- When a toy robot stands up, its waist turns 89°. This part sits on an ear of the leg, off the waist's axis, and pushes a slider that opens the arms.
- Distances from the middle plane: the ear is 1.45 mm thick to each side, with a round eye 5 mm across, in ABS.
- The slider has two acetal paddles, from 2.0 to 4.8 mm on each side, and the part must bear on both over their full width.
- Cheeks of the chest stand 5.3 mm out on each side and move past it.
- Two springs keep the paddles against it with up to 6 N. Arms squeezed shut by a child load it with up to 120 N, half on each side.
- 200,000 a year.

Each paddle pushes with 60 N at 3.4 mm from the middle, about 2 mm outside the ear. On a 2 mm pin that bends with 117 N mm, or 149 MPa. If the push moves to the paddle's outer edge, it is about 256 MPa. Steel C10C carries this; an ABS peg of the same size, moulded on the ear, would break.

A 2 mm pin also leaves 1.5 mm of ABS round its bore in the 5 mm eye.

It is a plain pin, 10 mm long, cut and pointed on the header. It reaches past both paddles and stays 0.3 mm clear of the cheeks. Its ends taper over only 0.15 mm, at 45°, so the full diameter reaches 4.85 mm. Tapers of 0.3 mm would stop it at 4.7 mm and miss the outer 0.1 mm of each paddle. It has no head, since it must pass through the ear and stand out equally on both sides.

Only the middle 3 mm are knurled, to grip the ear. The ends stay smooth, because the paddles slide on them. Nickel keeps them from rusting.

The model, in FreeCAD:

```python
"""Cam pin, along z, with the middle plane at z = 0. Its knurl is not drawn."""

import FreeCAD as App
import Part
from FreeCAD import Vector

PIN_D = 2


def shaft_profile(d, start, end, along=0.3, inward=0.25):
    """Both ends taper, over the length along and by inward on the radius."""
    return [(0, start), (d / 2 - inward, start), (d / 2, start + along), (d / 2, end - along), (d / 2 - inward, end), (0, end)]


def shaft(d, start, end, *taper):
    corners = [Vector(r, 0, z) for r, z in shaft_profile(d, start, end, *taper)]
    section = Part.Face(Part.makePolygon(corners + corners[:1]))
    return section.revolve(Vector(0, 0, 0), Vector(0, 0, 1), 360)


CAM_SHAFT = (PIN_D, -5, 5, 0.15, 0.15)  # short tapers, so that the paddles bear on the full diameter


def make_cam_pin():
    return shaft(*CAM_SHAFT)


result = make_cam_pin()
Part.show(result)
```
